In our gripper each finger rides on a small rail carriage and is moved by a rack beside it. This part ties the three together. Two go in each gripper, 2,000 a year.

Datum: gripper centre, x along the rail, z toward the fingertips, jaws nearly shut. The carriage is 23.5 × 17 mm, centred on x = 14.25, with its top at z = 36 and M2 threads at ±4 in x and ±6 in y. The rack's upper face is at z = 27.5, with M2.5 threads at x = 6 and 12.5, y = -11.5. A fixed guard behind the rack starts at y = -14.1 and rises to z = 27.

The finger's foot covers x = 3.5 to 26.5 and is 60 mm wide. Its screw holes, for M3, are at x = 20.5, y = ±11 and at x = 13, y = 0. The finger stands 65 mm tall, and its tip is pushed outward with up to 50 N. The jaw closes by another 1 mm, and its opposite, turned by 180°, does the same; they must not touch.

The grip makes a couple: 50 N at the fingertip against 50 N at the rack. A plate with a leg carries it in one piece, milled from 6061 from both faces.

The plate is 4 mm thick, 23.5 mm long and 60 mm wide, so it spans the finger's foot. It starts at x = 3, which leaves 4 mm between the two carriers when shut. Four M2 screws, sunk by 2 mm, hold it to the carriage under the finger.

The finger's moment is 50 × 65 = 3,250 N mm. It tips about the outer edge, and the inner M3 screw takes most of it, about 170 N. The thread has the full 4 mm.

The leg is 13 mm long and 5.6 mm thick and reaches down 8.5 mm to the rack. It passes the carriage with 0.3 mm to spare, and ends 0.5 mm above the guard. Two long screws run down through it into the rack.

Two windows of 18 × 11 mm lighten the plate's ends.

The model, in OpenSCAD:

```openscad
// Finger carrier.

$fn = 96;

lead = 0.3;
clearance = [[2, 2.4], [2.5, 2.9], [3, 3.4], [4, 4.5], [5, 5.5]];
counterbore = [[2, 4.2], [2.5, 5], [3, 6], [4, 7.5]];
scallop_r = 3.5;
carriage_holes = [8, 12];
carriage_top = 36;
carriage_x = 14.25;
gear_z = 21.5;
gear_w = 6;
rack_screws = [[6, 11.5], [12.5, 11.5]];
holder_x = [3, 26.5];
holder_w = 60;
holder_t = 4;
holder_leg = [8.8, 14.4];
leg_length = 13;
holder_window = [18, 11];
window_pitch = 44;
finger_screws = [[20.5, 11], [20.5, -11], [13, 0]];

holder_top = carriage_top + holder_t;
leg_bottom = gear_z + gear_w;
carriage_points = [for (i = [-1, 1], j = [-1, 1])
    [carriage_x + i * carriage_holes[0] / 2, j * carriage_holes[1] / 2]];

module rounded_rectangle(size, r) {
    offset(r = r)
        square([size[0] - 2 * r, size[1] - 2 * r], center = true);
}

// Holes go down from z = 0.
module drilled(d, places, depth) {
    for (p = places)
        translate([p[0], p[1], -depth - lead])
            cylinder(d = d, h = depth + 2 * lead);
}

module counterbored(m, places, depth, seat) {
    for (p = places)
        translate([p[0], p[1], -seat])
            cylinder(d = lookup(m, counterbore), h = seat + lead);
    drilled(lookup(m, clearance), places, depth);
}

module holder_plate() {
    translate([(holder_x[0] + holder_x[1]) / 2, 0, carriage_top])
        linear_extrude(holder_t)
            difference() {
                rounded_rectangle([holder_x[1] - holder_x[0], holder_w], 2);
                // lightening windows
                for (j = [-1, 1])
                    translate([0, j * window_pitch / 2])
                        rounded_rectangle(holder_window, scallop_r);
            }
}

module holder_holes() {
    translate([0, 0, holder_top]) {
        counterbored(2, carriage_points, holder_t, 2);
        drilled(3, finger_screws, holder_t);  // tapped M3
        counterbored(2.5, [for (p = rack_screws) [p[0], -p[1]]], holder_top - leg_bottom, 2.5);
    }
}

difference() {
    union() {
        holder_plate();
        // the leg reaches down to the rack
        translate([holder_x[0], -holder_leg[1], leg_bottom])
            cube([leg_length, holder_leg[1] - holder_leg[0], carriage_top - leg_bottom + lead]);
    }
    holder_holes();
}
```
